- Keeps coating powder out of a hinged switchgear case, along the upright part of its back plate.
- Datum: the back plate's top edge and centre line. The plate is 240 mm wide and runs down 464 mm to a fold, where it turns toward the operator; its two faces stand at 129 degrees.
- The case's rim is a bare sheet edge 1.5 mm thick. It measures 234 mm over its sides, and its top comes 3 mm below the datum edge.
- When shut, the rim stops 2.0 mm from the plate.
- Another seal covers the plate below the fold, and the two must meet there.
- The case is opened only for service. 200 a year.

The rim is an edge, not a flange, so it needs something soft to sink into. I use closed-cell foam 3 mm thick: shut, the rim squeezes it to 2 mm, by a third, which seals without pushing the case open.

The strip is 10 mm wide and runs flush with the plate's edges. The rim's sides then land 3 mm from its outer edge and about 5.5 mm from its inner one, which allows for a case hung slightly askew. I cut it as one U, 240 mm wide and 463.3 mm long, so there are no joints in the upper corners. The legs stop 0.7 mm above the fold line, in the corner where the plate's two inner faces meet. Their ends are cut square: if they stopped 2.2 mm above the fold line, where their outer face meets that of the lower seal, an open wedge would remain behind that meeting line, 2.6 mm wide at the plate. The shut rim wouldn't close it, and powder could get in at the fold on both sides. With 1.4 mm more on the legs of both seals, the soft ends touch at the plate and press into each other above it. I ask the lower seal's designer for the same 1.4 mm.

Laser cutting from self-adhesive sheet needs no die at 200 a year, and the adhesive is the only fastening.

The part in build123d (millimetres):

```python
"""Upper console seal."""

import math
from functools import cache
from build123d import *

SHEET = 1.52
PLINTH = 700
COLUMN_W = 240
BACK = -70
REAR = -PLINTH / 2
DECK_Z = 380
APEX_Z = 605
HOOD_SLOPE = math.degrees(math.atan2(APEX_Z - DECK_Z, BACK - REAR))
CONSOLE_W = 234
CONSOLE_TOP = 1066
BACK_TOP = CONSOLE_TOP + (COLUMN_W - CONSOLE_W) / 2  # the back plate and its foam stand out all round the case
FOAM_W, FOAM_T = 10, 3  # squeezed by about a third


def tan(angle):
    return math.tan(math.radians(angle))


def rect(x0, x1, y0, y1, mode=Mode.ADD):
    with Locations(((x0 + x1) / 2, (y0 + y1) / 2)):
        Rectangle(abs(x1 - x0), abs(y1 - y0), mode=mode)


def console_seal(length):
    """A U of self-adhesive foam on the back plate's rim, for the case's edge; the legs of two meet in the plate's fold."""
    with BuildPart() as seal:
        with BuildSketch():
            rect(-COLUMN_W / 2, COLUMN_W / 2, -length, 0)
            rect(FOAM_W - COLUMN_W / 2, COLUMN_W / 2 - FOAM_W, -length, -FOAM_W, Mode.SUBTRACT)
        extrude(amount=FOAM_T)
    return seal.part


SEAL_MITRE = SHEET * tan(45 - HOOD_SLOPE / 2)  # to the corner of the plate's inner faces, so that the legs of both seals press into each other


@cache
def make_upper_console_seal():
    return console_seal(BACK_TOP - APEX_Z - SEAL_MITRE)


result = make_upper_console_seal()
```
